Surgeons wind a rib spreader open with this handle, then lay it down out of the way. It hinges on the head of a crank that stands up from the instrument's housing. Heights are from the housing's face.

- Crank head: 9.8 mm round, domed, top at 20.5 mm. A 5.1 mm cross hole lies at 13 mm. A 17 mm flange below reaches up to 3 mm.
- Hinge pin: 5 mm soft wire, to be headed at both ends and finished flush.
- The handle swings from flat on one side, over the top, to flat on the other. Flat, it must turn over the housing without touching and stay below 30 mm.
- Cranking takes up to 6.2 Nm; the hand should give no more than 80 N.
- Wet gloves, steam at 134 °C, no sharp edges.
- It may not come off in use.
- 1,000 a year.

6.2 Nm at 80 N needs at least 78 mm of lever. The grip's end is 96 mm from the hinge, but the hand pushes on its ball, centred at 85 mm, which brings the force down to 73 N with the handle flat.

The pear-shaped grip is 22 mm across. Flat, it clears the housing by 2 mm and tops out at 24 mm. The neck narrows to about 11 mm, where 80 N at the end gives only some 40 MPa. So unhardened 304 stainless is enough, turned from bar with the fork milled afterwards and its edges broken in polishing.

The fork is 22.5 mm wide and 12 mm thick, with a 10 mm slot that leaves 0.2 mm of play on the head. The slot's round end lies 7.8 mm from the hinge and clears the dome by 0.3 mm when the handle is upright. The tip ends 6 mm past the hinge, well above the flange. Both 5 mm holes are countersunk to 6.4 mm for the pin's heads.

The model, in FreeCAD:

```python
"""Handle, lying flat along X from its hinge. The hinge's axis is Y, and the housing's face is at Z = -13."""

from math import acos, atan2, cos, hypot, sin

import FreeCAD as App
import Part
from FreeCAD import Vector

FORK_D, FORK_W, FORK_T, FORK_TIP, FORK_TIP_R, FORK_END = 24.5, 22.5, 12, -6, 5, 19
SLOT_W, SLOT_END = 10, 7.8
NECK_X, NECK_D, NECK_R, GRIP_X, GRIP_D = 26, 11, 4, 85, 22
FLAT_END = NECK_X + 1.5
HINGE_D = 5
PEEN_D = 6.4


def grip_outline():
    """The handle's turned outline, from its round end to the fork's tip."""
    r = GRIP_D / 2
    dx, dy = NECK_X - GRIP_X, NECK_D / 2
    touch = atan2(dy, dx) - acos(r / hypot(dx, dy))
    touch_point = Vector(GRIP_X + r * cos(touch), 0, r * sin(touch))
    round_end = Part.Arc(
        Vector(GRIP_X + r, 0, 0),
        Vector(GRIP_X + r * cos(touch / 2), 0, r * sin(touch / 2)),
        touch_point,
    )
    sides = Part.makePolygon([
        touch_point,
        Vector(NECK_X, 0, NECK_D / 2),
        Vector(FORK_END, 0, FORK_D / 2),
        Vector(FORK_TIP, 0, FORK_D / 2),
    ])
    return [round_end.toShape()] + sides.Edges


closing = Part.makePolygon([
    Vector(FORK_TIP, 0, FORK_D / 2),
    Vector(FORK_TIP, 0, 0),
    Vector(GRIP_X + GRIP_D / 2, 0, 0),
])
turned = Part.Face(Part.Wire(grip_outline() + closing.Edges)).revolve(
    Vector(0, 0, 0), Vector(1, 0, 0), 360
)
neck_edges = [
    e for e in turned.Edges if all(abs(v.X - NECK_X) < 1e-4 for v in e.Vertexes)
]
turned = turned.makeFillet(NECK_R, neck_edges)

grip = Part.makeCylinder(FORK_D / 2, GRIP_X, Vector(FLAT_END, 0, 0), Vector(1, 0, 0))

slot_r = SLOT_W / 2
slot_x = SLOT_END - slot_r
slot_sides = Part.makePolygon([
    Vector(slot_x, slot_r, -FORK_T),
    Vector(2 * FORK_TIP, slot_r, -FORK_T),
    Vector(2 * FORK_TIP, -slot_r, -FORK_T),
    Vector(slot_x, -slot_r, -FORK_T),
])
slot_end = Part.Arc(
    Vector(slot_x, -slot_r, -FORK_T),
    Vector(SLOT_END, 0, -FORK_T),
    Vector(slot_x, slot_r, -FORK_T),
)
slot = Part.Face(Part.Wire(slot_sides.Edges + [slot_end.toShape()])).extrude(
    Vector(0, 0, 2 * FORK_T)
)

fork = Part.makeBox(
    FLAT_END - FORK_TIP, FORK_W, FORK_T, Vector(FORK_TIP, -FORK_W / 2, -FORK_T / 2)
)
tip_edges = [
    e for e in fork.Edges
    if e.BoundBox.XMax < FORK_TIP + 0.1 and e.BoundBox.YLength > FORK_W / 2
]
handle = fork.makeFillet(FORK_TIP_R, tip_edges).fuse(grip).common(turned).cut(slot)

handle = handle.cut(
    Part.makeCylinder(HINGE_D / 2, FORK_W, Vector(0, -FORK_W / 2, 0), Vector(0, 1, 0))
)
for side in (-1, 1):
    handle = handle.cut(
        Part.makeCone(
            PEEN_D / 2, 0, PEEN_D / 2, Vector(0, side * FORK_W / 2, 0), Vector(0, -side, 0)
        )
    )

result = handle
Part.show(result)
```
